A rear bicycle hub needs the body that joins the spokes to the brake rotor and the drive. Positions are in mm from the hub's rotor-side end; the wheel's centre is at 74.
- Two bearings, 30 x 7, pressed in at 20–27 and 81.9–88.9, with shoulders 54.9 ±0.025 apart.
- A fixed axle with 20 mm shoulders passes through.
- Rotor: 34 bore, six M5 bolts on a 44 circle, face at 18.8.
- Toothed drive ring: M40 x 1, 9 wide, seated at 89, its front corner chamfered 0.9. It brings 300 Nm and pushes on its seat with 29 kN.
- A seal lip runs in a 41 bore at 100.3–100.7. A 40 mm flange turns just beyond the lip, from 101.2.
- 32 J-bend spokes of 2 mm, 16 a side, spread wide.
- Wheel load: 1,500 N.
- Mud and wash water; low mass.
- 30,000 a year.

Low mass with a 29 kN thrust points to 7075-T6. At this volume it is forged, then turned, milled and anodised, which avoids cutting a slim barrel out of 70 mm bar.

The barrel is 30 mm outside and 25 inside, which leaves the bearing shoulders. A 40 degree cone widens it to a 46 mm bell round the drive ring. Beside the ring's seat, a 40.2 mm relief leaves 393 mm², so the thrust gives 74 MPa on average. A 1 mm corner radius eases the peak, and the ring's chamfer clears it.

The flanges are 69 and 66 mm across, centred 36.3 mm left and 22.7 mm right of the wheel's centre. Their 2.6 mm holes are staggered by half a pitch and countersunk on both faces for the spoke bends. The inner sinks are spherical, so a ball mill can cut them aslant.

Six lobes, 7.5 mm thick, carry the rotor bolts, and a 33.8 mm boss centres the rotor.

CAD program (FreeCAD, mm):

```python
"""Shell."""

import math

import FreeCAD as App
import Part
from FreeCAD import Vector

EDGE = 0.4  # broken edges
LEAD = 0.5  # lead-in of bores
RELIEF_OVER = 0.1
SHELL_BEARING_D = 30
BEARING_W = 7
SEAT_FIT = 0.017
SHELL_SEAT_D = SHELL_BEARING_D - SEAT_FIT
LEFT_BEARING_AT, RIGHT_BEARING_AT = 20, 81.9
LEFT_SHOULDER_AT = LEFT_BEARING_AT + BEARING_W
BOLTS, BOLT_D, BOLT_CIRCLE, BOSS_D = 6, 5, 44, 33.8
BOSS_AT, ROTOR_AT, MOUNT_W = 17.8, 18.8, 7.5
MOUNT_D, MOUNT_ROOT_D, LOBE_W, LOBE_TIP_R, LOBE_ROOT_R = 52, 38.5, 8.5, 2, 2.5
NECK_D, BARREL_D, BELL_D, CONE_AT, CONE_ANGLE, MOUTH_AT = 36, 30, 46, 78.5, 40, 101.8
LEFT_FLANGE_D, LEFT_FLANGE_AT, LEFT_FLANGE_W, LEFT_FLANGE_TAPER = 69, 36.2, 3, 1
RIGHT_FLANGE_D, RIGHT_FLANGE_AT, RIGHT_FLANGE_W = 66, 95, 3.3
RIM_R, SMALL_BLEND, MOUTH_R, NECK_BLEND, BARREL_BLEND = 0.8, 2, 1.5, 5, 7
SPOKES, SPOKE_D, SPOKE_SINK_D, SPOKE_PHASE = 16, 2.6, 3.3, 5  # in each flange, for 2 mm J-bend spokes
LEFT_SPOKE_CIRCLE, RIGHT_SPOKE_CIRCLE = 60, 57
SEAT_BALL_D = 5  # the inner countersinks are spherical, so that a ball mill cuts them true from aslant
BARREL_BORE, SEAL_BORE = 25, 41
RING_D = 40
RING_AT = 89
RING_W = 9
FLOOR_BLEND, RING_RELIEF_W, RELIEF_ANGLE = 1, 1.6, 25


def half_section(outside, bore):
    """The face between two outlines that both run toward the drive side."""
    corners = outside + bore[::-1]
    points = [Vector(r, 0, z) for r, z, blend in corners]
    turns = []  # a sharp corner is one point, a blended one the three points of its arc
    for i, (r, z, blend) in enumerate(corners):
        corner = points[i]
        if not blend:
            turns.append([corner])
            continue
        back = (points[i - 1] - corner).normalize()
        ahead = (points[(i + 1) % len(points)] - corner).normalize()
        half_angle = back.getAngle(ahead) / 2
        reach = blend / math.tan(half_angle)
        middle = (back + ahead).normalize() * (blend / math.sin(half_angle) - blend)
        turns.append([corner + back * reach, corner + middle, corner + ahead * reach])
    edges = []
    for i, turn in enumerate(turns):
        edges.append(Part.LineSegment(turns[i - 1][-1], turn[0]).toShape())
        if len(turn) == 3:
            edges.append(Part.Arc(*turn).toShape())
    return Part.Face(Part.Wire(edges))


def turned(outside, bore):
    return half_section(outside, bore).revolve(Vector(0, 0, 0), Vector(0, 0, 1), 360)


MOUNT_BACK_AT = ROTOR_AT + MOUNT_W
BELL_AT = CONE_AT + (BELL_D - BARREL_D) / 2 / math.tan(math.radians(CONE_ANGLE))
LEFT_INNER_AT, RIGHT_OUTER_AT = LEFT_FLANGE_AT + LEFT_FLANGE_W, RIGHT_FLANGE_AT + RIGHT_FLANGE_W
SHELL_FRONT = [(BOSS_D / 2, BOSS_AT, EDGE), (BOSS_D / 2, ROTOR_AT, 0), (MOUNT_D / 2, ROTOR_AT, EDGE)]
SHELL_NECK = [(MOUNT_D / 2, MOUNT_BACK_AT, EDGE), (NECK_D / 2, MOUNT_BACK_AT, SMALL_BLEND),
              (NECK_D / 2, LEFT_FLANGE_AT - LEFT_FLANGE_TAPER, NECK_BLEND), (LEFT_FLANGE_D / 2, LEFT_FLANGE_AT, RIM_R)]
SHELL_WAIST = [(LEFT_FLANGE_D / 2, LEFT_INNER_AT, RIM_R), (BARREL_D / 2, LEFT_INNER_AT, BARREL_BLEND), (BARREL_D / 2, CONE_AT, BARREL_BLEND),
               (BELL_D / 2, BELL_AT, SMALL_BLEND), (BELL_D / 2, RIGHT_FLANGE_AT, SMALL_BLEND), (RIGHT_FLANGE_D / 2, RIGHT_FLANGE_AT, RIM_R)]
SHELL_LIP = [(RIGHT_FLANGE_D / 2, RIGHT_OUTER_AT, RIM_R), (BELL_D / 2, RIGHT_OUTER_AT, MOUTH_R), (BELL_D / 2, MOUTH_AT, MOUTH_R)]
LEFT_SEAT = [(SHELL_SEAT_D / 2 + LEAD, BOSS_AT, 0), (SHELL_SEAT_D / 2, BOSS_AT + LEAD, 0),
             (SHELL_SEAT_D / 2, LEFT_SHOULDER_AT, 0), (BARREL_BORE / 2, LEFT_SHOULDER_AT, 0)]
RIGHT_SEAT = [(BARREL_BORE / 2, RIGHT_BEARING_AT, 0), (SHELL_SEAT_D / 2, RIGHT_BEARING_AT, 0),
              (SHELL_SEAT_D / 2, RING_AT - LEAD, 0), (SHELL_SEAT_D / 2 + LEAD, RING_AT, 0)]
RING_THREAD_AT = RING_AT + RING_RELIEF_W + RELIEF_OVER / math.tan(math.radians(RELIEF_ANGLE))
RING_RELIEF = [(RING_D / 2 + RELIEF_OVER, RING_AT, FLOOR_BLEND), (RING_D / 2 + RELIEF_OVER, RING_AT + RING_RELIEF_W, 0)]
RING_THREAD = [(RING_D / 2, RING_THREAD_AT, 0), (RING_D / 2, RING_AT + RING_W - LEAD, 0)]
SHELL_MOUTH = [(SEAL_BORE / 2, RING_AT + RING_W, 0), (SEAL_BORE / 2, MOUTH_AT - LEAD, 0), (SEAL_BORE / 2 + EDGE, MOUTH_AT, 0)]
LEFT_HOLES_AT = LEFT_FLANGE_AT - LEFT_FLANGE_TAPER * (LEFT_FLANGE_D - LEFT_SPOKE_CIRCLE) / (LEFT_FLANGE_D - NECK_D)
SPOKE_ROWS = [(LEFT_SPOKE_CIRCLE, SPOKE_PHASE + 180 / SPOKES, LEFT_HOLES_AT, LEFT_INNER_AT),  # circle, phase, outer and inner face
              (RIGHT_SPOKE_CIRCLE, SPOKE_PHASE, RIGHT_OUTER_AT, RIGHT_FLANGE_AT)]
SEAT_BALL_ABOVE = math.sqrt(SEAT_BALL_D ** 2 - SPOKE_SINK_D ** 2) / 2
MOUNT_CUT_W = MOUNT_W + SMALL_BLEND


def on_circle(diameter, angle, z=0):
    a = math.radians(angle)
    return Vector(diameter / 2 * math.cos(a), diameter / 2 * math.sin(a), z)


def mount_disc(diameter):
    return Part.makeCylinder(diameter / 2, MOUNT_CUT_W, Vector(0, 0, ROTOR_AT))


def mount_lobes():
    bar = Part.makeBox(MOUNT_D + 2, LOBE_W, MOUNT_CUT_W, Vector(-(MOUNT_D + 2) / 2, -LOBE_W / 2, ROTOR_AT))
    # each bar makes two opposite lobes
    bars = [bar.rotated(Vector(0, 0, 0), Vector(0, 0, 1), k * 360 / BOLTS) for k in range(BOLTS // 2)]
    mount = mount_disc(MOUNT_ROOT_D).multiFuse(bars).removeSplitter()
    mount = mount.common(mount_disc(MOUNT_D)).removeSplitter()
    for diameter, radius in ((MOUNT_ROOT_D, LOBE_ROOT_R), (MOUNT_D, LOBE_TIP_R)):
        edges = []
        for e in mount.Edges:
            center = e.CenterOfMass
            upright = e.BoundBox.ZLength > MOUNT_CUT_W / 2
            if upright and abs(math.hypot(center.x, center.y) - diameter / 2) < 0.01 and abs(center.y) > 1:
                edges.append(e)
        mount = mount.makeFillet(radius, edges)
    return mount


def spoke_drill(outer, inner):
    """A spoke hole on the Z axis, with its countersink in the outer face and its ball seat in the inner one."""
    out = 1 if outer > inner else -1
    depth = abs(outer - inner) + 1
    profile = Part.makePolygon([
        Vector(0, 0, outer + out * depth),
        Vector(SPOKE_SINK_D / 2, 0, outer + out * depth),
        Vector(SPOKE_SINK_D / 2, 0, outer),
        Vector(SPOKE_D / 2, 0, outer - out * (SPOKE_SINK_D - SPOKE_D) / 2),
        Vector(SPOKE_D / 2, 0, outer - out * depth),
        Vector(0, 0, outer - out * depth),
        Vector(0, 0, outer + out * depth),
    ])
    drill = Part.Face(profile).revolve(Vector(0, 0, 0), Vector(0, 0, 1), 360)
    ball = Part.makeSphere(SEAT_BALL_D / 2, Vector(0, 0, inner - out * SEAT_BALL_ABOVE))
    return drill.fuse(ball)


blank = turned(SHELL_FRONT + SHELL_NECK + SHELL_WAIST + SHELL_LIP, LEFT_SEAT + RIGHT_SEAT + RING_RELIEF + RING_THREAD + SHELL_MOUTH)
lobes = mount_lobes()
shell = blank.cut(mount_disc(MOUNT_D + 2).cut(lobes))
shell = shell.cut([Part.makeCylinder(BOLT_D / 2, MOUNT_CUT_W, on_circle(BOLT_CIRCLE, k * 360 / BOLTS, ROTOR_AT)) for k in range(BOLTS)])
for circle, phase, outer, inner in SPOKE_ROWS:
    drill = spoke_drill(outer, inner)
    holes = [drill.translated(on_circle(circle, phase + k * 360 / SPOKES)) for k in range(SPOKES)]
    shell = shell.cut(holes)

result = shell.removeSplitter()
Part.show(result)
```
